- Carries 32 A continuously at 230 V from a Type 2 cable connector into a 6 mm² stranded copper wire.
- Datum: front face of the plastic retainer behind the part; z points to the connector.
- The connector's socket takes a round 6 mm pin. Live metal of that size must end at z 30.5, so that it makes after earth and before the pilot.
- An insulating tip, 6 mm across, is moulded on in front of z 30.5. It must not pull off.
- Plastic nose: seat 8.4 across to z 6.15, then a 6.2 hole. A 6 x 1.5 silicone O-ring keeps water from passing.
- Retainer: open slot 6.0 wide. The wire joint lies in it, down to z -10.
- 30 N either way along z; 10,000 matings; outdoors, up to 100 °C at the contact.
- 40,000 a year.

Every section is round, so the pin is turned from 8.5 mm bar. Half-hard brass C260 conducts well enough and bears crimping; 4 micron of silver is meant to last the 10,000 matings. The 6 mm shank carries 32 / 28.3 = 1.1 A/mm².

A collar 8.2 across and 6 long is trapped between the nose's shoulder and the retainer. Pulled with 30 N, it bears on 22.6 mm², or 1.3 MPa. Its groove, 2 wide on a 6.1 root, holds the O-ring, and its back edge is chamfered.

Behind it a 5.6 mm barrel has a cup of 3.6 mm, 8 deep, for the wire. The wall's 14.5 mm² is more than twice the wire's section.

In front of the shank a neck of 2.2 mm and a head of 3.2 mm, each 1 mm long, lock the moulded tip.

The model, in CadQuery:

```python
"""Power pin."""

from math import radians, tan
import cadquery as cq

MEDIUM_RING = (6, 1.5)
RING_STRETCH = 0.1
GLAND_W = 2
PIN_D, PIN_L = 6, 24.5
COLLAR_D, BARREL_D, CUP_D = 8.2, 5.6, 3.6
COLLAR_L = 6
BARREL_L = 10
CUP_DEPTH = 8
CHAMFER = 0.2
STEM_D = 2.2
STEM_HEAD_D = 3.2
STEM_STEP = 1


def drill_point(d):
    return d / 2 / tan(radians(70))


def groove(root_d, middle, width):
    return (
        cq.Workplane("XY", origin=(0, 0, middle - width / 2))
        .circle(root_d / 2 + 4)
        .circle(root_d / 2)
        .extrude(width)
    )


r, barrel, collar = PIN_D / 2, BARREL_D / 2, COLLAR_D / 2
cup_floor = CUP_DEPTH - BARREL_L
shoulder = COLLAR_L + PIN_L
end = shoulder + 2 * STEM_STEP

profile = [
    (0, cup_floor + drill_point(CUP_D)),
    (CUP_D / 2, cup_floor),
    (CUP_D / 2, -BARREL_L),
    # The barrel, and the collar's back with a lead-in for the O-ring.
    (barrel - CHAMFER, -BARREL_L),
    (barrel, CHAMFER - BARREL_L),
    (barrel, 0),
    (collar - CHAMFER, 0),
    (collar, 2 * CHAMFER),
    (collar, COLLAR_L),
    (r, COLLAR_L),
    (r, shoulder),
    (STEM_HEAD_D / 2, shoulder),
    (STEM_HEAD_D / 2, end),
    (0, end),
]

result = (
    cq.Workplane("XZ")
    .polyline(profile)
    .close()
    .revolve(360, (0, 0, 0), (0, 1, 0))
    .cut(groove(MEDIUM_RING[0] + RING_STRETCH, COLLAR_L / 2, GLAND_W))
    .cut(groove(STEM_D, end - 1.5 * STEM_STEP, STEM_STEP))  # the neck that locks the tip
)
```
